Fitters must be able to find the zero of a robot's swing by eye. The turning table already has a mark on its top; this part carries the fixed mark beside it, on the rim of the standing drum.

Take x and y from the swing axis, and heights from the drum's rim. The table's mark lies on the line x = -80, from y = -295 out to the table's edge at y = -310, at a height of 55. The fixed mark must continue that line. The rim has two M5 threads, 10 deep, at x = -92 and -68, y = -328.

Stay outside radius 322, where the table turns, and inside radius 353, where the rim ends. A cam passes over at a height of 55. The mark should be readable to about 0.3 mm and survive damp and wiping. There is no load. 150 a year.

A mark that lasts has to be cut, not printed, so this is a small block with a groove: 2 wide and 0.5 deep, right across the top, midway between the screws.

The block is 40 x 20 x 50. Centred on the threads, its nearest corner lies at radius 323.6, just clear of the table. Its top stays 5 under the passing cam.

It lies as far under the table's mark, so an eye 500 above the table and 10 to one side misreads the lines by only 0.1. That is why the block is so tall: one 18 high would lie 37 under the mark, too deep to read to 0.3 by eye, as the same eye would err by 0.7.

Both screw holes are 5.5, counterbored 10 x 38, so the heads lie below the top and nothing hides the line. The play of 0.25 each way lets the fitter line the block up before tightening. 12 mm remain under the heads, and M5 x 20 screws reach 8 into the rim.

It is sawn from aluminium 6061-T6 flat bar, then drilled and grooved in one clamping. Anodising protects it without filling the groove, as paint would.

The model, in CadQuery:

```python
"""Zero block. The origin is the middle of its underside, which stands on the rim at x = -80, y = -328 from the swing axis."""

import cadquery as cq

CLEAR = {3: 3.4, 4: 4.5, 5: 5.5, 6: 6.6, 8: 9, 10: 11, 12: 13.5, 16: 17.5, 20: 22}
ZERO_SIZE = (40, 20, 50)  # its top comes close under the table's mark, to be read by eye
ZERO_SCREWS = [(-12, 0), (12, 0)]
TICK_W, TICK_DEEP = 2, 0.5

mark = (
    cq.Workplane("XY")
    .box(*ZERO_SIZE, centered=(True, True, False))
    .faces(">Z")
    .workplane(origin=(0, 0, ZERO_SIZE[2]))
    .rect(TICK_W, 2 * ZERO_SIZE[1])
    .cutBlind(-TICK_DEEP)  # the swing's zero tick
    .pushPoints(ZERO_SCREWS)
    .cboreHole(CLEAR[5], 10, 38)
)

result = mark
```
